- Connects a gearmotor's shaft to a robot's wheel and carries the wheel.
- Datum: gearbox face, distances along the shaft.
- Shaft: 6 mm, 21 mm long, 5.5 mm over a flat on its last 13 mm. A fixed boss, 12 mm across, ends at 6 mm.
- Plastic hub: from 28 to 40 mm, with a hexagon socket 11.92 mm across flats.
- Plastic wheel cap: bore from 40 to 47 mm, narrowing from 9.5 to 9.15 mm; floor from 47 to 50 mm, with a 6.4 mm hole.
- An M4 screw with an 8 mm washer closes the wheel from outside at 1.2 N m. Its full force must not rest on the plastic.
- Torque: 0.98 N m when jammed, in both directions, without play at the hub.
- Wheel load: up to 110 N across the shaft, at 34 mm.
- The robot is over its weight aim, so grams count.
- 4,800 a year.

The part is round apart from its hexagon, so I turn it from bar, mill the six flats and tap the threads. In 6061 it weighs about 12 g; steel would add some 24 g, or nearly 0.1 kg for the four on a robot.

It starts 1 mm clear of the boss, with a 14.5 mm body round the shaft. An M4 set screw, 14 mm from the gearbox face, presses on the flat. The hexagon is 12 mm across flats, 0.08 mm more than the socket, so the hub sits without play. A chamfer leads it in.

The screw's force is about 1,200/(0.2 × 4) = 1,500 N. To keep it off the plastic, a 6.2 mm spigot passes through the cap's floor and ends at 49.96 mm. The washer seats on this metal end, and cap and hub are nipped by only 0.04 mm. The M4 thread is 11 mm deep.

The model, in build123d:

```python
"""Coupling. Joins the 6 mm D shaft to the wheel's 12 mm hexagon. The wheel screw's washer seats on its spigot, so that the screw's force stays in metal.
z = 0 is its motor end, 7 mm from the gearbox face; z runs out toward the wheel."""

from math import radians, tan
from build123d import *

WIDTH = 270
WHEEL_HALF = 21
WHEEL_X = WIDTH / 2 - WHEEL_HALF
HUB_BOSS_H = 6
CAP_Z = 16
CAP_FLOOR = 3
HUB_NIP = 0.04
MOTOR_X = 80
BOSS_H = 6
SHAFT_D = 6
COUPLING_D, COUPLING_HEX, COUPLING_HEX_L, COUPLING_EDGE, HEX_LEAD_IN = 14.5, 12, 11.5, 0.5, 1.8
COUPLING_START = BOSS_H + 1
COUPLING_BODY = WHEEL_X - HUB_BOSS_H - MOTOR_X - COUPLING_START
COUPLING_L = COUPLING_BODY + HUB_BOSS_H + CAP_Z - HUB_NIP
COUPLING_NOSE_D = 8.6
SPIGOT_D = 6.2
SPIGOT_L = CAP_FLOOR + 0.5
SPIGOT_EDGE = 0.2
COUPLING_BORE_L = 16
COUPLING_TAP_L = 11
M4_CORE = 3.3
SET_SCREW_Z = 7
UP = (Align.CENTER, Align.CENTER, Align.MIN)


def outline(points, radius=0, plane=Plane.XY):
    """A face through the points, with rounded corners."""
    if sum(a[0] * b[1] - b[0] * a[1] for a, b in zip(points, [*points[1:], points[0]])) < 0:
        points = points[::-1]
    with BuildSketch(plane) as face:
        Polygon(*points, align=None)
        if radius:
            fillet(face.vertices(), radius)
    return face.sketch


def turned(points):
    """The section of a round piece, from (radius, z) points."""
    return outline(points, plane=Plane.XZ)


r, e, tap_end = COUPLING_D / 2, COUPLING_EDGE, COUPLING_L - COUPLING_TAP_L
nose, hex_end, spigot, step = COUPLING_NOSE_D / 2, COUPLING_BODY + COUPLING_HEX_L, SPIGOT_D / 2, COUPLING_L - SPIGOT_L
point = (SHAFT_D - M4_CORE) / 2 / tan(radians(59))
with BuildPart() as coupling:
    revolve(turned([(SHAFT_D / 2 + e, 0), (r - e, 0), (r, e), (r, hex_end - HEX_LEAD_IN), (r - HEX_LEAD_IN, hex_end), (nose, hex_end), (nose, step - e), (nose - e, step), (spigot, step),
                    (spigot, COUPLING_L - SPIGOT_EDGE), (spigot - SPIGOT_EDGE, COUPLING_L), (2 + SPIGOT_EDGE, COUPLING_L), (2, COUPLING_L - SPIGOT_EDGE), (2, tap_end),
                    (M4_CORE / 2, tap_end), (M4_CORE / 2, COUPLING_BORE_L + point), (SHAFT_D / 2, COUPLING_BORE_L), (SHAFT_D / 2, e)]), Axis.Z)
    with BuildSketch(Plane.XY.offset(COUPLING_BODY)):
        Circle(COUPLING_D)
        RegularPolygon(COUPLING_HEX / 2, 6, major_radius=False, mode=Mode.SUBTRACT)
    extrude(amount=COUPLING_HEX_L, mode=Mode.SUBTRACT)
    with Locations(Location((0, 0, SET_SCREW_Z), (-90, 0, 0))):  # M4 set screw
        Cylinder(2, COUPLING_D, align=UP, mode=Mode.SUBTRACT)

result = coupling.part
```
